- Holds two rotor blades and rocks with them on a toy helicopter's head. Datum: mast axis crossing the blades' line; x along the blades, z up; mm.
- Head: 3 stem along z; 1.5 trunnions along x to ±4.3. The grip rocks 14° each way about x and goes on from above, over the flat crest, 5 x 1.5 in plan, that tops the stem.
- Blades: eyes 6 across, 3 bore, 1.5 thick, pivoting at x ±9, z 0. They must swing about 90° each way and never be pinched. Each pulls outward with 4 N.
- A 0.9 plate closes the underside at z −0.85, held by 1.2 x 4 screws at x ±9 from below.
- Links: 1.95 sockets with 1.8 mouths, centred at y ±6.2, z 0.
- Crashes are frequent. 200,000 a year.

Blades, head and links all meet here, so one nylon moulding carries all three interfaces. Nylon is tough enough for thin ball necks and takes tapping screws.

A 1.2 mm plate lies over the blades. Posts of 2.8 mm pass through their eyes and are 1.7 mm long, against 1.5 mm of blade; the closing plate stops on the posts, so tight screws leave the blades free. The 4 N pull makes 4 / 5.5 = 0.7 MPa of shear in a post with its 0.9 mm pilot hole.

A screw's tip would come 0.2 mm through the plate, so a 3.5 mm dome stands over each post. The trunnions lie in a 1.7 mm groove, round at the top and open below. A 5.6 mm opening passes over the head's crest, which is 5.2 mm across its corners, and lets the grip rock 14° clear of the stem, which alone would take 4.1 mm. Balls of 1.9 mm stand on 1 mm necks at y ±6.2. The mould parts through the plate and steps down to the middle of each ball, so it needs no slide.

CAD program (FreeCAD, mm):

```python
"""Upper grip. Rocks about x on the head's trunnions."""

import FreeCAD as App
import Part
from FreeCAD import Vector

HUB_PILOT = 0.9
PIVOT_R, POST_D, BLADE_GAP, GRIP_T, GRIP_END_R = 9, 2.8, 1.7, 1.2, 3
GRIP_BLOCK = (10.6, 8.4)
GRIP_OPENING = 5.6
DOME_D = 3.5
DOME_TOP = 5.6
TRUNNION_R = 4.3
TRUNNION_PLAY = 0.2
GRIP_POCKET_AT, GRIP_POCKET = (5.2, 1.5), (2.6, 1.6, 0.45)
BALL_D, BALL_NECK, BALL_R = 1.9, 1, 6.2

PIVOTS = [(PIVOT_R, 0), (-PIVOT_R, 0)]
JAW = BLADE_GAP / 2  # the blades lie between z = -JAW and z = JAW of their grip


def grip_plan(z):
    x, y = GRIP_BLOCK[0] / 2, GRIP_BLOCK[1] / 2
    p, r = PIVOT_R, GRIP_END_R
    right = Part.Arc(Vector(p, -r, z), Vector(p + r, 0, z), Vector(p, r, z)).toShape()
    back = Part.makePolygon([Vector(p, r, z), Vector(x - 2, y, z), Vector(2 - x, y, z), Vector(-p, r, z)])
    left = Part.Arc(Vector(-p, r, z), Vector(-p - r, 0, z), Vector(-p, -r, z)).toShape()
    front = Part.makePolygon([Vector(-p, -r, z), Vector(2 - x, -y, z), Vector(x - 2, -y, z), Vector(p, -r, z)])
    return Part.Face(Part.Wire([right] + back.Edges + [left] + front.Edges))


def rounded_block(length, width, height, radius, x, y, z):
    """A block with rounded upright edges, centred on x, y and standing on z."""
    block = Part.makeBox(length, width, height, Vector(x - length / 2, y - width / 2, z))
    return block.makeFillet(radius, [e for e in block.Edges if e.BoundBox.ZLength > height / 2])


def ball_stud(root):
    """A ball on its neck, along +x."""
    neck = Part.makeCylinder(BALL_NECK / 2, BALL_R - root, Vector(root, 0, 0), Vector(1, 0, 0))
    ball = Part.makeSphere(BALL_D / 2, Vector(BALL_R, 0, 0))
    return neck.fuse(ball)


def dome(x, y):
    z = JAW + GRIP_T
    cone = Part.makeCone(DOME_D / 2, DOME_D / 2 - 0.05, DOME_TOP - z, Vector(x, y, z))
    return cone.makeFillet(1.2, [e for e in cone.Edges if e.CenterOfMass.z > DOME_TOP - 0.1])


grip = grip_plan(JAW).extrude(Vector(0, 0, GRIP_T))
parts = [rounded_block(*GRIP_BLOCK, 2 * JAW, 3, 0, 0, -JAW)]
for x, y in PIVOTS:
    parts.append(Part.makeCylinder(POST_D / 2, 2 * JAW, Vector(x, y, -JAW)))
    parts.append(dome(x, y))
for angle in (90, 270):
    parts.append(ball_stud(GRIP_BLOCK[1] / 2 - 0.3).rotated(Vector(0, 0, 0), Vector(0, 0, 1), angle))
grip = grip.multiFuse(parts).removeSplitter()

grip = grip.cut(Part.makeCylinder(GRIP_OPENING / 2, 10, Vector(0, 0, -5)))

for x in (-GRIP_POCKET_AT[0], GRIP_POCKET_AT[0]):
    for y in (-GRIP_POCKET_AT[1], GRIP_POCKET_AT[1]):
        grip = grip.cut(rounded_block(*GRIP_POCKET, 0.3, x, y, JAW + GRIP_T - GRIP_POCKET[2]))

half = TRUNNION_R + TRUNNION_PLAY / 2
arch = Part.Arc(Vector(-half, -JAW, 0), Vector(-half, 0, JAW), Vector(-half, JAW, 0)).toShape()
sides = Part.makePolygon([
    Vector(-half, JAW, 0),
    Vector(-half, JAW, -JAW - 1),
    Vector(-half, -JAW, -JAW - 1),
    Vector(-half, -JAW, 0),
])
grip = grip.cut(Part.Face(Part.Wire([arch] + sides.Edges)).extrude(Vector(2 * half, 0, 0)))

for x, y in PIVOTS:
    grip = grip.cut(Part.makeCylinder(HUB_PILOT / 2, 5, Vector(x, y, -JAW)))

result = grip.removeSplitter()
Part.show(result)
```
